- Makes the sliding contact between a 6 mm silver-plated pin and a copper sleeve, at 100 A, and at 2 kA for one second.
- Sleeve: chamber 7 mm across and 12 mm long, behind a rim 6.5 mm across and 0.5 mm long. The spring must go in through the rim and stay when the pin is withdrawn.
- Pin: on the sleeve's axis, led in by a cap of 5.8 mm that tapers to 4 mm. It can sit up to 0.1 mm off centre, and contact must hold all round.
- The pin's metal covers the chamber from its mouth to 1.7 mm past mid-length at most, so contact belongs near the middle.
- Low pushing force: the whole plug goes on by hand.
- 50,000 a year.

Many small contacts share the current and follow an off-centre pin, so I stamp a comb of 13 fingers from 0.35 mm strip and roll it into a crown.

Each finger is 1.05 mm wide and bows in to a waist of 5.75 mm with the band in the chamber, 5.83 mm when free. The pin spreads it by 0.13 mm, more than the 0.1 mm the pin can be off centre. About 0.1 mm further the finger lies flat on the sleeve, which limits its stress.

Current leaves the waist both ways, so the section is 2 x 13 x 1.05 x 0.35 = 9.6 mm². In a fault that is 208 A/mm², so I choose the high-conductivity beryllium copper C17460, at about 50% of copper's conductivity, silver plated.

The band has fourteen facets with one left open. It closes to pass the rim and then presses on the chamber. It goes in first; the fingers' tips spring out behind the rim and hold the crown. Bends have radii of at least two thicknesses. Formed 7 mm across its corners, the band would only touch the chamber. So each of its twelve bends is 0.3° short, which makes the free band 7.08 mm across, 0.08 mm wider than the chamber, and it presses. The program draws the crown free.

CAD program (CadQuery, mm):

```python
"""Crown spring, drawn free. x runs from the band, at the chamber's far end, toward the chamber's mouth."""

from math import cos, radians, sin, tan
import cadquery as cq

CROWN_D = 7.08  # the chamber closes it to 7
CROWN_L = 11.8
CROWN_T = 0.35
WAIST_D = 5.81  # 5.73 with the band in the chamber
WAIST_R = 10
FINGERS, FINGER_W, BAND_W, FINGER_ANGLE, BEND_R = 13, 1.05, 1.2, 2.5, 2 * CROWN_T
BEND_SHORT = 0.3  # degrees at each bend: the free band is 0.08 wider than its chamber, and presses on it
FACET = 360 / (FINGERS + 1) - BEND_SHORT  # one facet stays open, so that the band closes to pass the rim
FIRST = 180 - FINGERS * FACET / 2  # degrees from the opening's middle to the band's first corner
BAND_R = (CROWN_D / 2 - BEND_R - CROWN_T) * cos(radians(FACET / 2)) + BEND_R  # inside, to a flat
WAIST_X = BAND_W + (BAND_R - WAIST_D / 2) / tan(radians(FINGER_ANGLE))

tip = WAIST_D / 2 + (CROWN_L - WAIST_X) * tan(radians(FINGER_ANGLE))
seam = CROWN_D * tan(radians(FIRST + 0.1 * FACET))


def band(t):
    """Rounded polygonal prism, t outside the inner face of the band."""
    corner_r = (BAND_R + t) / cos(radians(FACET / 2))
    angles = [radians(FIRST + k * FACET) for k in range(FINGERS + 1)]
    return (
        cq.Workplane("YZ")
        .polyline([(corner_r * cos(a), corner_r * sin(a)) for a in angles])
        .close()
        .extrude(BAND_W - 0.2)
        .edges("|X")
        .fillet(BEND_R + t)
    )


def finger_line(t):
    """Ends and tangent points of the finger's bent line, t outside its inner face."""
    s, c = sin(radians(FINGER_ANGLE)), cos(radians(FINGER_ANGLE))
    bend = 2 * BEND_R * tan(radians(FINGER_ANGLE / 2))
    waist = WAIST_R * tan(radians(FINGER_ANGLE))
    return [
        (0, BAND_R + t),
        (BAND_W - bend, BAND_R + t),
        (BAND_W + bend * c + t * s, BAND_R - bend * s + t * c),
        (WAIST_X - waist * c + t * s, WAIST_D / 2 + waist * s + t * c),
        (WAIST_X + waist * c - t * s, WAIST_D / 2 + waist * s + t * c),
        (CROWN_L - t * s, tip + t * c),
    ]


opening = (
    cq.Workplane("YZ")
    .polyline([(0, 0), (CROWN_D, -seam), (CROWN_D, seam)])
    .close()
    .extrude(BAND_W - 0.2)
)
crown = band(CROWN_T).cut(band(0)).cut(opening)

inner = finger_line(0)
outer = finger_line(CROWN_T)[::-1]
finger = (
    cq.Workplane("XY")
    .moveTo(*inner[0])
    .lineTo(*inner[1])
    .tangentArcPoint(inner[2], relative=False)
    .lineTo(*inner[3])
    .tangentArcPoint(inner[4], relative=False)
    .lineTo(*inner[5])
    .lineTo(*outer[0])
    .lineTo(*outer[1])
    .tangentArcPoint(outer[2], relative=False)
    .lineTo(*outer[3])
    .tangentArcPoint(outer[4], relative=False)
    .lineTo(*outer[5])
    .close()
    .extrude(FINGER_W / 2, both=True)
)
for k in range(FINGERS):
    crown = crown.union(finger.rotate((0, 0, 0), (1, 0, 0), FIRST + (k + 0.5) * FACET))

result = crown
```
